Beside a laser cutter's bed, a drag chain 135 mm wide and 50 mm high lies in a tray with connectors and a gas valve block, and somebody may step on the tray with 1000 N wherever these leave room. Rearward from the foremost of four steel arms, which carry it 780 mm apart, the gas block is centred at -131 mm, two connectors at 129 mm and a rubber-edged opening of 160 x 60 mm for fibre and hoses at 309 mm; a chiller's cord leaves through the outer side at -51 mm, 28 mm above the tray's floor, in a grommet that needs a 28 mm hole; the chain's fixed end takes M4 screws from the outer side at 852 and 878 mm, and its bend rolls back as far as 2716 mm. A last connector lies crosswise at 2864 mm and is 173 mm long over its cable glands, the bed's cladding comes within 90 mm of the chain's middle, and 120 trays are needed a year.

The tray has to guide the chain and bear a footstep beyond its last arm. A channel does both: 160 mm wide, 60 mm high and 3110 mm long, in 2 mm DC01 sheet. Inside, the chain has about 10 mm each side, and the walls stand higher than its links.

The worst step is at the rear end of the walls, 479 mm past the last arm. The section has about 4000 mm³, so 1000 x 479 / 4000 = 120 MPa, under the sheet's lowest yield of 140 MPa. Walls only 40 mm high would see about 260 MPa.

Over the last 80 mm the walls are cut away, because the crosswise connector's glands are wider than the tray. That end is not meant for stepping on. The floor has the opening for fibre and hoses and pilot holes for the units. Laser cutting makes these in the flat, then two long bends of 5 mm inside radius finish the shape.

The part in CadQuery (millimetres):

```python
"""Y chain tray.

x points forward, y away from the bed and z up. The foremost arm carries the tray at x = -1931; distances rearward from it run toward -x.
"""

import cadquery as cq

T = 2  # sheet thickness
B = 2 * T  # at the rear end, LONG_R + B is cut off each side, wall and bend together
LONG_R = 5  # inside radius of bends over 2.2 m long
REAR_X = (-4750, -4310)
LINK_H = 50
CHAIN_END_L = 50
Y_CHAIN_X, Y_CHAIN_RUNS = -3080, (309, 1480)
Y_TRAY_X, Y_TRAY_Y, Y_TRAY_Z = (-4830, -1720), (1150, 1310), (185, 245)
Y_LANE = sum(Y_TRAY_Y) / 2
Y_FLOOR = Y_TRAY_Z[0] + T
Y_LANE_PITCH = 42
Y_TIE_X = -2360
CONNECTORS = {64: (144, 57, 68, 32), 24: (144, 57, 68, 32), 16: (113, 57, 68, 25), 6: (84, 52, 54, 24)}  # heavy-duty surface housings by pins: length, width, height, gland
GLAND_UP = 28
GAS_BLOCK = (90, 120, 44)
CORD_X, CORD_HOLE = -1880, 28  # the chiller's cord leaves the Y tray here
Y_WINDOW = (160, 60)
WINDOW_R = 15
SIDES = (-1, 1)  # near, far
CLEAR = {3: 3.2, 4: 4.5, 5: 5.5, 6: 6.6, 8: 9, 10: 11, 12: 13.5}  # ISO 273


def about(middle, size):
    return (middle - size / 2, middle + size / 2)


def foot_seats(length, width):
    return [(s * (length / 2 + 6), s * (width / 2 - 5)) for s in SIDES]


AXIS_CONNECTORS = [(-2060, Y_LANE + s * Y_LANE_PITCH) for s in SIDES]  # signals, power
STATION_CONNECTOR = (Y_TRAY_X[0] + 35, Y_LANE)
Y_LINER = (Y_TIE_X + 120, Y_LANE)
CORD_GROMMET = (CORD_X, Y_FLOOR + GLAND_UP)
GAS_PANEL = (-1800, Y_LANE)
# The screws of the drag chain's fixed end, in the side wall of its tray
Y_END_SCREWS = [(x, Y_FLOOR + 1 + LINK_H / 2) for x in about(Y_CHAIN_X + Y_CHAIN_RUNS[0] - CHAIN_END_L / 2, 26)]
TRAY_UNIT_SCREWS = [(x + u, y + v) for x, y in AXIS_CONNECTORS for u, v in foot_seats(*CONNECTORS[24][:2])]
TRAY_UNIT_SCREWS += [(GAS_PANEL[0] + u, GAS_PANEL[1] + v) for u, v in foot_seats(*GAS_BLOCK[:2])]
TRAY_UNIT_SCREWS += [(STATION_CONNECTOR[0] - v, STATION_CONNECTOR[1] + u) for u, v in foot_seats(*CONNECTORS[16][:2])]


def block(xs, ys, zs):
    return cq.Workplane("XY", origin=(xs[0], ys[0], zs[0])).box(
        xs[1] - xs[0], ys[1] - ys[0], zs[1] - zs[0], centered=False
    )


(y0, y1), (z0, z1) = Y_TRAY_Y, Y_TRAY_Z
floor = cq.Workplane("XY", origin=(0, 0, z0))
far_wall = cq.Workplane("XZ", origin=(0, y1, 0))

inside = block(Y_TRAY_X, (y0 + T, y1 - T), (Y_FLOOR, z1)).edges("|X and <Z").fillet(LONG_R)
tray = block(Y_TRAY_X, Y_TRAY_Y, Y_TRAY_Z).edges("|X and <Z").fillet(LONG_R + T).cut(inside)

# fibre and water come up here
window = block(about(Y_LINER[0], Y_WINDOW[0]), about(Y_LANE, Y_WINDOW[1]), (z0, Y_FLOOR))
tray = tray.cut(window.edges("|Z").fillet(WINDOW_R))

for y in Y_TRAY_Y:  # the station connector lies across the floor's end
    tray = tray.cut(block((Y_TRAY_X[0], REAR_X[0]), about(y, 2 * (LONG_R + B)), Y_TRAY_Z))

tray = tray.cut(far_wall.pushPoints([CORD_GROMMET]).circle(CORD_HOLE / 2).extrude(T))
tray = tray.cut(floor.pushPoints(TRAY_UNIT_SCREWS).circle(3.3 / 2).extrude(T))
tray = tray.cut(far_wall.pushPoints(Y_END_SCREWS).circle(CLEAR[4] / 2).extrude(T))

result = tray
```
